Subject: a propeller blade for the drone's anticlockwise rotors, seen from above. Two blades make a rotor. Each swings freely on its hub, so it gives way when it hits something and folds for packing.

Datum: the hinge axis, 7.5 mm from the rotor's shaft, at mid-height of the hub's gap; x points outward.

- Hinge boss: 3.2 across. The gap between hub and cap is 2.8 high.
- Hub pocket: radius 3.95 round the hinge on the shaft's side.
- Folding stop: hub corners 2.92 from the hinge axis, toward the shaft. The blade should rest there at 90° either way.
- Tip: no more than 80 from the shaft.

The rotor hovers at 4,600 rpm. At 5,900 rpm it should lift 0.84 N, half from each blade. Expect grass, walls and dry air from 0 to 40 °C. 400,000 a year.

A blade that hits walls must bend and not shatter, so I mould it in nylon, PA6.

It reaches 69.5 mm from the hinge, or 77 mm from the shaft. The chord is widest near the root, at about 24 mm with 17° of pitch, and narrows toward the tip, where the pitch falls to about 10°. The thickness falls from 1.9 to 0.9 mm, which keeps the outer mass low. Both edges keep a land of 0.65 mm, so the mould fills them.

The eye is 7.4 mm across and 2.65 mm high, with a 3.4 mm bore, so it turns freely in the 2.8 mm gap. The neck is 5.8 mm wide and rests on the hub's corners at 90°.

A flat 0.4 mm deep behind the eye carries the gate, so its stub stays clear of the pocket. The wall there is 1.6 mm. At 5,900 rpm about 1.4 g, centred 38 mm from the shaft, pulls 20 N and bends it at about 15 MPa.

The part in FreeCAD (millimetres):

```python
"""Blade CCW."""

import math

import FreeCAD as App
import Part
from FreeCAD import Vector

BOSS_D = 3.2
BLADE_EYE_D = 7.4
BLADE_NECK = 5.8
BLADE_ROOT = 2.65
GATE_FLAT = 0.4  # depth of a flat behind the blade's eye, which keeps the gate's stub clear of the hub
BLADE = [(4.6, 2.5, -2.5, 0, 0, 0.02, 2), (8, 4.3, -4.1, 0.2, -0.8, 0.3, 1.9), (13, 7, -8.6, 0.9, -3.1, 0.9, 1.6), (17.5, 8, -14.8, 1.4, -5.6, 1.4, 1.4), (29.5, 8.1, -13, 1.6, -4.6, 1.3, 1.3),
         (48.5, 7.3, -8.8, 2.3, -1.4, 0.9, 1.1), (65, 6.3, -5, 3.6, 1.7, 0.5, 1), (68.3, 5, -3.5, 3.8, 2.4, 0.3, 0.9), (69.5, 2.8, -1.2, 3.7, 3, 0.1, 0.9)]
BLADE_EDGE = 0.65  # land on both edges


def eased(rows, count):
    """Rows at even steps, on curves that pass through the given ones and never overshoot them."""
    steps = [math.hypot(b[0] - a[0], max(abs(b[1] - a[1]), abs(b[2] - a[2]))) for a, b in zip(rows, rows[1:])]
    rates = [[(v - u) / h for u, v in zip(a, b)] for a, b, h in zip(rows, rows[1:], steps)]
    slopes = [rates[0], *([2 * p * q / (p + q) if p * q > 0 else 0 for p, q in zip(a, b)] for a, b in zip(rates, rates[1:])), rates[-1]]
    starts, out = [sum(steps[:i]) for i in range(len(steps) + 1)], []
    for i in range(count):
        run = starts[-1] * i / (count - 1)
        k = min(sum(start <= run for start in starts), len(steps)) - 1
        t, h = (run - starts[k]) / steps[k], steps[k]
        out.append([(1 + 2 * t) * (1 - t) ** 2 * a + t * (1 - t) ** 2 * h * p + t * t * (3 - 2 * t) * b + t * t * (t - 1) * h * q
                    for a, b, p, q in zip(rows[k], rows[k + 1], slopes[k], slopes[k + 1])])
    return out


def blade_rows():
    return eased(BLADE, 30)


def spline(points):
    curve = Part.BSplineCurve()
    curve.interpolate(Points=points, Parameters=[0.0, 0.5, 1.0])
    return curve.toShape()


def blade_section(span, lead, trail, z_lead, z_trail, camber, thick):
    middle, z_middle = (lead + trail) / 2, (z_lead + z_trail) / 2 + camber
    upper, lower = ([Vector(span, lead, z_lead + way * BLADE_EDGE / 2), Vector(span, middle, z_middle + way * thick / 2), Vector(span, trail, z_trail + way * BLADE_EDGE / 2)] for way in (1, -1))
    return Part.Wire([spline(upper), Part.makeLine(upper[2], lower[2]), spline(lower[::-1]), Part.makeLine(lower[0], upper[0])])


def make_blade_ccw():
    bottom = -BLADE_ROOT / 2
    eye = Part.makeCylinder(BLADE_EYE_D / 2, BLADE_ROOT, Vector(0, 0, bottom))
    neck = Part.makeBox(5.6, BLADE_NECK, BLADE_ROOT, Vector(0, -BLADE_NECK / 2, bottom))
    gate = Part.makeBox(GATE_FLAT + 1, BLADE_EYE_D, BLADE_ROOT + 2, Vector(-BLADE_EYE_D / 2 - 1, -BLADE_EYE_D / 2, bottom - 1))
    root = eye.fuse(neck).removeSplitter().cut(gate)
    blade = Part.makeLoft([blade_section(*row) for row in blade_rows()], True, False, False, 8)
    hole = Part.makeCylinder(BOSS_D / 2 + 0.1, BLADE_ROOT + 2, Vector(0, 0, bottom - 1))
    return root.fuse(blade).removeSplitter().cut(hole)


result = make_blade_ccw()
Part.show(result)
```
